The hollow base of a floor-mounted robot is open underneath. Once the cables are in, the opening is shut against dust, damp and mice.

Heights are from the floor, on which the base stands:

- The opening is 430 mm across. Round it lies a recess 508 mm across, with its seat 6 mm up.
- Between 430 and 474 mm across, the seat is 2 mm deeper for a 3 mm foam ring.
- Eight M6 threads, 10 mm deep, on a 488 mm circle, the first at 22.5°.
- M6 button-head screws are used, with heads 3.3 mm high.
- Nothing may touch the floor, or the base would rock.
- It carries no load but the foam's push, and comes off only for cable work.

Quantity: 300 a year.

The height under the seat settles the thickness. Of the 6 mm, the screw heads take 3.3. With 2 mm sheet they end 0.7 mm above the floor; 3 mm sheet would put them 0.3 mm below the feet, and the base would stand on its screws.

So it is a flat disc of 2 mm DC01, laser cut, with no bends or ribs to use up height. At 506 mm across it has 1 mm of play all round in the recess. It rests on the seat's outer ring, metal to metal, so the foam is always squeezed from 3 to 2 mm however hard the screws are tightened.

Eight 6.6 mm holes match the threads, with 5.7 mm of sheet outside each. Powder coating protects it from damp concrete.

The model, in CadQuery:

```python
"""Floor cover; z = 0 is its underside, 4 mm above the floor."""

import cadquery as cq

CLEARANCE = {3: 3.4, 4: 4.5, 5: 5.5, 6: 6.6, 8: 9, 10: 11, 12: 13.5, 16: 17.5}

cover_r = 254
t = 2
screw = 6

result = (
    cq.Workplane("XY")
    .circle(cover_r - 1)
    .extrude(t)
    .faces(">Z")
    .workplane(origin=(0, 0, t))
    .polarArray(244, 22.5, 360, 8)
    .hole(CLEARANCE[screw])
)
```
